Insulating core of a three-pole M8 plug; all positions run back from its front face.

The socket's nose enters 6.5 mm and needs a 5.2 mm mouth. The front must pass the socket's thread bore of 6.9 mm. Three pins, 1.0 mm across with a 1.1 mm knurled band, lie on a 3.4 mm circle at 0, 90 and 180 degrees. They are pushed in from behind until a 1.4 mm shoulder meets the rear face.

A brass sleeve with a 6.2 mm bore slides on from behind, lies from 1.5 to 13.4 mm and must turn freely, also after months in water. It pushes forward on your part with up to 240 N. A rubber ring of 6 mm bore follows, to 14.2 mm. Everything behind that, up to 10 mm more, is embedded in a soft moulded grip that must not pull off at 20 N or leak. 24 V, 0.5 A; 500,000 a year.

The material is unfilled PBT. It insulates, moulds well in thin walls and hardly swells: soaked, it grows by no more than about 0.2%, or 0.01 mm here. PA6 is tougher, but soaked it grows by 2 to 3%, and a thin wall grows across by the same share as a solid. A PA6 cup would gain 0.12 to 0.18 mm, with only 0.1 mm of play, and bind the sleeve; the 6.8 mm lip would grow to 6.94 mm or more and no longer pass the 6.9 mm thread bore. In PBT the cup keeps 0.09 mm of play and the lip stays at 6.81 mm.

The outside has two diameters: 6.1 mm round the thin-walled cup, to centre the sleeve, and 6.0 mm on the solid shank, to suit the rubber ring and leave the sleeve 0.2 mm of play in its 6.2 mm bore.

At the front a lip 6.8 mm across and 1.5 mm long takes the sleeve's push and still passes the socket's thread. Its ledge is 0.3 mm wide, 6.1 mm2, so 240 N means 39 MPa. PBT, which yields at about 55 MPa, bears that but will creep; I accept it, as the socket leaves no more width.

The cup is 5.2 x 6.5 mm with 0.5 degrees of draft and a wall of just over 0.45 mm behind the lip. Three 1.0 mm holes grip the pins' knurls. The part is 22 mm long, so 7.8 mm sits in the grip, where three ring grooves, 0.3 mm deep, lock it and lengthen the leak path. The tool parts through the axis.

The model, in build123d:

```python
"""Contact carrier, of unfilled PBT. Here x runs forward from the rear face; the front face is at x = 22."""

from build123d import *

DRAFT = 0.5
PLUG_L = 41
BODY_L = 26.8
RING_GAP = 0.8
SLEEVE_L, LIP_D, LIP_R = 11.9, 6.8, 0.3
SLEEVE_X = BODY_L + RING_GAP
LIP_L = PLUG_L - SLEEVE_X - SLEEVE_L
CARRIER_L = 22
CARRIER_D = 6.1
CUP_D = 5.2
CUP_DEPTH = 6.5
SHANK_D, SHANK_LEAD = 6, 1  # the thin cup centres the sleeve; the solid shank behind it clears the sleeve and suits the ring
KEYING_XS, KEYING_W, KEYING_D = (1.6, 3.9, 6.2), 1.2, 5.4
PIN_D = 1
PIN_CIRCLE = 3.4
PINS = {"1": (-PIN_CIRCLE / 2, 0), "4": (0, PIN_CIRCLE / 2), "3": (PIN_CIRCLE / 2, 0)}  # y, z


def rod(d, x0, x1, y=0, z=0):
    """A cylinder along x."""
    return Solid.make_cylinder(d / 2, x1 - x0, Plane((x0, y, z), x_dir=(0, 0, -1), z_dir=(1, 0, 0)))


def carrier_outside():
    """The lip takes the sleeve's thrust; three ring grooves lock and seal the plug's body on."""
    with BuildPart() as carrier:
        floor = CARRIER_L - CUP_DEPTH
        with BuildSketch():
            Polygon((0, 0), (CARRIER_L - LIP_L, 0), (CARRIER_L - LIP_L, CARRIER_D / 2), (floor, CARRIER_D / 2),
                    (floor - SHANK_LEAD, SHANK_D / 2), (0, SHANK_D / 2), align=None)
        revolve(axis=Axis.X)
        add(rod(LIP_D, CARRIER_L - LIP_L, CARRIER_L))
        fillet(carrier.edges().sort_by(Axis.X)[-1], LIP_R)
        with BuildSketch(*[Plane.YZ.offset(x - KEYING_W / 2) for x in KEYING_XS]):
            Circle(LIP_D / 2)
            Circle(KEYING_D / 2, mode=Mode.SUBTRACT)
        extrude(amount=KEYING_W, mode=Mode.SUBTRACT)
    return carrier.part


with BuildPart() as carrier:
    add(carrier_outside())
    with BuildSketch(Plane.YZ.offset(CARRIER_L)):
        Circle(CUP_D / 2)
    extrude(amount=-CUP_DEPTH, taper=DRAFT, mode=Mode.SUBTRACT)
    with BuildSketch(Plane.YZ), Locations(*PINS.values()):
        Circle(PIN_D / 2)
    extrude(amount=CARRIER_L, mode=Mode.SUBTRACT)

result = carrier.part
```
